Beside an outdoor car charger, this wall piece stores 5.2 m of 19 mm cable, about 3 kg, and keeps the connector's nose out of the rain. The nose is 43.8 mm across and 33.5 mm long, with a key 4 mm wide and 2 mm high opposite the latch; measured from its axis and the handle's front face, the latch hook is 12 mm wide, its underside 26 mm out, its holding face 12 mm ahead, and it lifts 5 mm. Somebody may tug the latched connector with 200 N. Fixing is by 5 mm screws into masonry or a backing board, temperatures run from -30 to 50 °C, and 20,000 are made a year.

Arch, dock and wall plate come as one moulding in PC-ABS, drawn straight off the wall face. The arch has a radius of 95 mm, five cable diameters. A rubber cable this thick, coiled again and again, wants about that much; an arch of three diameters, or 57 mm, would be 38 mm short and bend it too sharply. Four turns fit side by side. The arch rises 3 mm toward the front, so the cable tends to slide back, and a 25 mm fence stops it from falling off.

The dock sits under the arch, which roofs it. Its bore is 44.5 mm at the mouth and 34.5 mm deep, with a groove for the key. The catch stands out to 29.5 mm from the axis, so the hook overlaps it by 3.5 mm and clears it when lifted 5 mm. It's 12 mm wide and 4 mm thick; 200 N at about 2.4 mm from its root gives 15 MPa.

A window in the plate lets the mould's core form the back of the catch without a slide. Three holes take the wall screws. The upper two lie 12 mm inside the arch, so the cable's weight hardly bends the plate between.

The model, in CadQuery:

```python
"""Holster. The cable is coiled over the arch, behind its fence; the connector latches into the dock beneath, out of the rain.

The origin is on the arch's axis; z = 0 is the face on the wall, and y is up. The latched nose's axis lies at y = DOCK_Y, the handle's front face at z = DOCK_H.
"""

from math import radians, tan
import cadquery as cq

CABLE_D = 19
WALL = 3
HOLE_D = 5.5
NOSE_D = 43.8
KEY_H = 2
KEY_W = 4
LEVER_W = 12
HOOK_X = -12
HOLSTER_T, HOLSTER_DROP, HOLSTER_SCREWS = 3.5, 20, [(-58, 54), (58, 54), (0, -62)]  # the upper two close to the arch
ARCH_R, ARCH_L, ARCH_FLARE, FENCE_H = 5 * CABLE_D, 80, 3, 25  # a tighter arch would bend the cable too sharply
ARCH_FOOT = cq.Plane(origin=(0, 0, 0), xDir=(1, 0, 0), normal=(0, ARCH_L, -ARCH_FLARE))
DOCK_Y, DOCK_BORE, DOCK_H, CATCH_R = -20, 44.5, 38, 29.5  # the groove and the catch of a J1772 inlet
CATCH_Z = DOCK_H + HOOK_X + 0.5


def post(d, z0, z1, draft=1.0):
    """A round boss or core pin, d across at z0, that narrows toward z1."""
    h = abs(z1 - z0)
    cone = cq.Solid.makeCone(d / 2, d / 2 - h * tan(radians(draft)), h, cq.Vector(0, 0, z0), cq.Vector(0, 0, z1 - z0))
    return cq.Workplane(obj=cone)


def drafted(sketch, z0, z1, draft=1.0):
    """The sketch at z0, drawn to z1 with draft."""
    solid = cq.Workplane("XY").placeSketch(sketch).extrude(abs(z1 - z0), taper=draft)
    if z1 < z0:
        solid = solid.mirror("XY")
    return solid.translate((0, 0, z0))


def oblong(w, l, r):
    return cq.Sketch().rect(w, l).vertices().fillet(r).reset()


def turned(points):
    """Points (r, z), revolved about z."""
    return cq.Workplane("XZ").polyline(points).close().revolve(360, (0, 0, 0), (0, 1, 0))


def catch_window():
    """Through the holster's plate, up to the back of the catch."""
    return drafted(oblong(LEVER_W + 1.4, 6, 0.8), 0, CATCH_Z, 0.6).translate((0, DOCK_Y + CATCH_R - 2.4, 0))


r, top = ARCH_R + ARCH_FLARE, ARCH_L + HOLSTER_T
arch = turned([(ARCH_R - HOLSTER_T, 0), (ARCH_R, 0), (r, ARCH_L - 2), (r + 2, ARCH_L), (r + FENCE_H, ARCH_L), (r + FENCE_H - 0.3, top - 1), (r + FENCE_H - 1.3, top), (r, top), (r - HOLSTER_T, ARCH_L - 0.5)])
arch = arch.intersect(cq.Workplane(ARCH_FOOT).rect(400, 400).extrude(200))

width = 2 * ARCH_R - HOLSTER_T
plate = (
    cq.Workplane("XY")
    .center(0, -HOLSTER_DROP / 2)
    .slot2D(width + HOLSTER_DROP, width, 90)
    .extrude(HOLSTER_T, taper=1.0)
)

holster = (
    arch.union(plate)
    .union(post(DOCK_BORE + 2 * WALL + 0.6, 1, DOCK_H, 0.5).translate((0, DOCK_Y, 0)))
    .union(drafted(oblong(KEY_W + 2 + 2 * WALL, 9, 2), 1, DOCK_H, 0.5).translate((0, DOCK_Y - NOSE_D / 2 - 1.5, 0)))
    .union(drafted(oblong(LEVER_W, 6, 1), CATCH_Z, CATCH_Z + 4, 8).translate((0, DOCK_Y + CATCH_R - 3, 0)))
    .cut(post(DOCK_BORE, DOCK_H, HOLSTER_T, 0.5).translate((0, DOCK_Y, 0)))
    .cut(drafted(oblong(KEY_W + 2, 2 * KEY_H + 2, 1), DOCK_H, HOLSTER_T, 0.5).translate((0, DOCK_Y - NOSE_D / 2, 0)))
    .cut(catch_window())
)
for x, y in HOLSTER_SCREWS:
    holster = holster.cut(post(HOLE_D + 0.2, HOLSTER_T, 0).translate((x, y, 0)))

result = holster
```
